- A show detail for a model research submersible: it should read as a small closed service hatch on the stern.
- It sits where the hull's crown, of 100 mm outside radius, runs into a shoulder of 21 mm radius, centred 29 mm below the hull's axis. There a peg, 4 mm in diameter and 1.2 mm high, stands square to the surface.
- A brass ladder is already in place over the spot. There its rungs clear the hull by about 7 mm at least.
- All soldering on the hull is done first, so the part goes on afterwards, sideways under the ladder, through a gap about 19 mm high between the ladder's feet.
- The hull must stay unpierced.
- Fresh water. Ten a year.

Nothing loads this piece but a stray finger, so looks and fit decide it. Printed resin shows crisp small edges and needs no tool.

An oval coaming, 15 × 12 mm and 1.2 mm high, carries a raised lid of 10 × 6.5 mm whose top is at 2.4 mm. Both top edges are rounded, by 0.5 and 0.7 mm. The 12 mm side passes the gap between the ladder's feet. Even lifted 3 mm to clear the peg, the pad slides in under the rungs.

The underside is cut to the hull's curve with 0.05 mm for glue, so no gap shows round the rim. A pocket of 4.3 mm diameter and 1.35 mm depth drops over the peg, which places the pad and takes a sideways knock. The lid leaves 1 mm of resin above the pocket. Supports stand on the underside, where their marks are hidden.

CAD program (build123d, mm):

```python
"""Stern pad. An oval coaming with a raised lid."""

import functools
import math
from build123d import *

BOND = 0.05  # film of epoxy or solder
GLUE_GAP = 0.15  # a side, where a drawn or printed bore takes a glued piece
HULL_R = 44
HULL_TIP = 88
KNUCKLE_R = 21
CROWN_R = 100
SHORT_PEG = (4, 1.2)
PAD_W, PAD_L, PAD_H, PAD_Y = 15, 12, 1.2, -29
PAD_LID_W, PAD_LID_L, PAD_LID_H = 10, 6.5, 2.4


def sin(a):
    return math.sin(math.radians(a))


def cos(a):
    return math.cos(math.radians(a))


CROWN_Z = HULL_TIP - CROWN_R
CROWN_ANGLE = math.degrees(math.asin((HULL_R - KNUCKLE_R) / (CROWN_R - KNUCKLE_R)))
KNUCKLE_Z = CROWN_Z + (CROWN_R - KNUCKLE_R) * cos(CROWN_ANGLE)


def on_dome(x, y, lift=0):
    """A place on the crown or its knuckle, or `lift` above them: z points outward."""
    r, crown, knuckle = math.hypot(x, y), CROWN_R + lift, KNUCKLE_R + lift
    if r < crown * sin(CROWN_ANGLE):
        slope = math.degrees(math.asin(r / crown))
        z = CROWN_Z + crown * cos(slope)
    else:
        slope = math.degrees(math.asin((r - HULL_R + KNUCKLE_R) / knuckle))
        z = KNUCKLE_Z + knuckle * cos(slope)
    way = math.degrees(math.atan2(y, x))
    return Pos(x, y, z) * Rot(0, 0, way) * Rot(0, slope, 0) * Rot(0, 0, -way)


@functools.cache
def can(inset, start):
    """The solid form of a hull half, `inset` under its outer face."""
    def knuckle(a):
        return HULL_R - KNUCKLE_R + (KNUCKLE_R - inset) * sin(a), KNUCKLE_Z + (KNUCKLE_R - inset) * cos(a)

    def crown(a):
        return (CROWN_R - inset) * sin(a), CROWN_Z + (CROWN_R - inset) * cos(a)

    with BuildPart() as form:
        with BuildSketch(Plane.XZ):
            with BuildLine():
                Polyline(crown(0), (0, start), (HULL_R - inset, start), knuckle(90))
                ThreePointArc(knuckle(90), knuckle(60), knuckle(CROWN_ANGLE))
                ThreePointArc(crown(CROWN_ANGLE), crown(CROWN_ANGLE / 2), crown(0))
            make_face()
        revolve(axis=Axis.Z)
    return form.part.rotate(Axis.Z, -90)


def hull_seen_from(place):
    """The hull with its film of glue, in the frame of a fitting that is seated on it."""
    return can(-BOND, 0).moved(place.inverse())


def peg_room(d, height):
    with BuildPart() as room:
        Cylinder(d / 2 + GLUE_GAP, 2 * (height + GLUE_GAP))
    return room.part


with BuildPart() as pad:
    with BuildSketch(Plane.XY.offset(PAD_H)):
        Ellipse(PAD_W / 2, PAD_L / 2)
    extrude(amount=-3 * PAD_H)
    fillet(pad.edges().group_by(Axis.Z)[-1], 0.5)
    with BuildSketch():
        RectangleRounded(PAD_LID_W, PAD_LID_L, 2)
    extrude(amount=PAD_LID_H)
    fillet(pad.edges().group_by(Axis.Z)[-1], 0.7)
    add(hull_seen_from(on_dome(0, PAD_Y)), mode=Mode.SUBTRACT)
    add(peg_room(*SHORT_PEG), mode=Mode.SUBTRACT)

result = pad.part
```
